I'm after the back half of a sensor brick for a school robot kit, 10,000 a year. It must take 4.8 mm snap pins on an 8 mm grid and fill no more than 5 x 5 pitches.

Datum is the centre of the joint face with the front frame; depths go backwards from it. The frame is 39.8 mm square and holds a 36 x 25 board whose back lies in the joint face. On that back is a socket 11.9 wide and 5.5 deep, opening towards +x from x = 17.3.

The frame brings four 2 mm pegs, 2 long, at x = ±4, y = ±16.3. Its four hooks are at y = ±9.5, each 3 wide. Their outer faces are at x = ±17.7, with barbs 0.65 further out and shoulders at depth 5.8. They end at 7.4.

Pins enter from both y edges at x = -8, 0 and 8, depth 3.9, and from behind at x and y = ±16. Their collars are 6.1 x 0.75, and their lips catch 7.3 in from the grid edge at y = ±20. A small screwdriver should open it for repair.

A shallow ABS box does this, 39.8 mm square and 7.8 mm deep, injection moulded with its open side at the joint face. Slides form the three pin holes in each y edge.

The hollow is cross-shaped. One part, 35.8 x 22.8 mm, gives room for the hooks and the board's parts over a 1.1 mm floor. The other, 23.6 x 25.8 mm, brings the inner wall to 7.1 mm from the grid edge. The edge pins' lips spring out just behind that wall, so it serves as their catch.

The four corner holes run right through and are counterbored at the back for the pins' collars. A bore that ran on plain to the joint face, 7.9 mm from the grid edge at the back, would pass the lips' catch at 7.3 and give them no ledge. Pins there would then hold by friction only and not snap in as they should. So these four holes have a second counterbore at the joint face, 6.2 mm wide and 0.8 deep. Its ledge lies 7.0 mm from the back, 7.1 from the grid edge there, and catches the lips as the inner wall does for the edge pins. A gap 12.5 mm wide and 5.7 deep lets the socket face out.

Four windows in the floor rise into the side walls and leave ledges at depth 5.6. The hooks catch there with 0.2 mm of play, and a screwdriver reaches them from behind. Four 2.2 mm holes take the pegs.

The model, in build123d:

```python
"""Module shell. About its middle, open toward +z; three pin holes in each y side."""

import math
from build123d import *

PITCH = 8
HOLE_D = 4.85
CBORE_D, CBORE_DEPTH = 6.2, 0.8
BEAM_T = 7.8
BRICK_GAP = 0.2  # between neighbours on the grid
PLAY = 0.2  # between mouldings, and behind a catch
DRAFT = 0.6
LEAD_IN = 0.4
MODULE = 5 * PITCH - BRICK_GAP
MODULE_CORNER, MODULE_HOLES = 4.6, 4 * PITCH
SHELL_FLOOR, SHELL_ROOM, SHELL_BAY = 1.1, (35.8, 22.8), (23.6, 25.8)
PEG_D, PEG_H, PEG_Y = 2, 2, 16.3
HOOK_Y = 9.5
HOOK_W = 3
HOOK_L = 5.8
HOOK_BARB = 0.65
PH_PITCH = 2
PH_H = 5.5
SIDES = (-1, 1)  # the two signs of x or y
HANG = (Align.CENTER, Align.CENTER, Align.MAX)
SLOPE = math.tan(math.radians(DRAFT))


def at(x=0, y=0, z=0, turn=0):
    return Location((x, y, z), (0, 0, turn))


def over(x=0, y=0, z=0, turn=0):
    """Upside down, for the holes that enter from the back."""
    return at(x, y, z, turn) * Rot(180, 0, 0)


def pin_hole(length, far_depth=CBORE_DEPTH, waist=None):
    """The room of a brick hole from z = 0 down, counterbored there and drafted from its waist; far_depth = 0 leaves out the far end's counterbore."""
    waist = waist or (length / 2 if far_depth else length)
    bore, seat = HOLE_D / 2, CBORE_D / 2
    near = [(0, 0), (seat + CBORE_DEPTH * SLOPE, 0), (seat, -CBORE_DEPTH), (bore + (waist - CBORE_DEPTH) * SLOPE, -CBORE_DEPTH)]
    middle = [(bore, -waist)] if CBORE_DEPTH < waist < length - far_depth else []
    far = [(bore + (length - far_depth - waist) * SLOPE, far_depth - length)]
    if far_depth:
        far += [(seat, far_depth - length), (seat + far_depth * SLOPE, -length)]
    with BuildPart() as room:
        with BuildSketch(Plane.XZ):
            Polygon(*reversed([*near, *middle, *far, (0, -length)]), align=None)
        revolve(axis=Axis.Z)
    return room.part


MODULE_PEGS = [(i * PITCH / 2, j * PEG_Y) for i in SIDES for j in SIDES]
HOOK_X = SHELL_ROOM[0] / 2 - PLAY  # the hooks' outer faces
MODULE_SIDE_HOLES = [at(k * PITCH, s * (MODULE + BRICK_GAP) / 2, 0, 90 * s) for s in SIDES for k in (-1, 0, 1)]


def ph_width(ways):
    return (ways + 2) * PH_PITCH - 0.1


def shell_room():
    """The room for the board's parts, and the gap for its socket toward +x."""
    rim = Plane.XY.offset(BEAM_T / 2)
    with BuildPart() as room:
        with BuildSketch(rim):
            RectangleRounded(*SHELL_ROOM, 0.8)
            RectangleRounded(*SHELL_BAY, 0.8)
        extrude(amount=SHELL_FLOOR - BEAM_T, taper=DRAFT)
        with BuildSketch(rim), Locations((MODULE, 0)):
            Rectangle(MODULE + PITCH, ph_width(4) + 0.6)
        extrude(amount=-PH_H - 0.2, taper=2)
    return room.part


def peg_holes():
    with BuildPart() as holes:
        with Locations(*((x, y, BEAM_T / 2) for x, y in MODULE_PEGS)):
            Cylinder((PEG_D + PLAY) / 2, PEG_H + PLAY, align=HANG)
    return holes.part


def hook_windows():
    """Open to the shell's back, where a small screwdriver frees the hooks"""
    with BuildPart() as windows:
        with BuildSketch(Plane.XY.offset(-BEAM_T / 2)), GridLocations(2 * (HOOK_X - LEAD_IN), 2 * HOOK_Y, 2, 2):
            Rectangle(2 * (LEAD_IN + HOOK_BARB + PLAY), HOOK_W + 2 * PLAY)
        extrude(amount=BEAM_T - HOOK_L + PLAY)
    return windows.part


with BuildPart() as shell:
    with BuildSketch(Plane.XY.offset(BEAM_T / 2)):
        RectangleRounded(MODULE, MODULE, MODULE_CORNER)
    extrude(amount=-BEAM_T, taper=DRAFT)
    fillet(shell.faces().sort_by(Axis.Z)[0].edges(), 0.3)
    add(shell_room(), mode=Mode.SUBTRACT)
    with Locations(*MODULE_SIDE_HOLES):
        add(Rot(0, 90, 0) * pin_hole(PITCH, 0), mode=Mode.SUBTRACT)
    with Locations(over(z=-BEAM_T / 2)), GridLocations(MODULE_HOLES, MODULE_HOLES, 2, 2):
        add(pin_hole(BEAM_T), mode=Mode.SUBTRACT)  # the counterbore at the joint face catches the pins' lips
    add(peg_holes(), mode=Mode.SUBTRACT)
    add(hook_windows(), mode=Mode.SUBTRACT)

result = shell.part
```
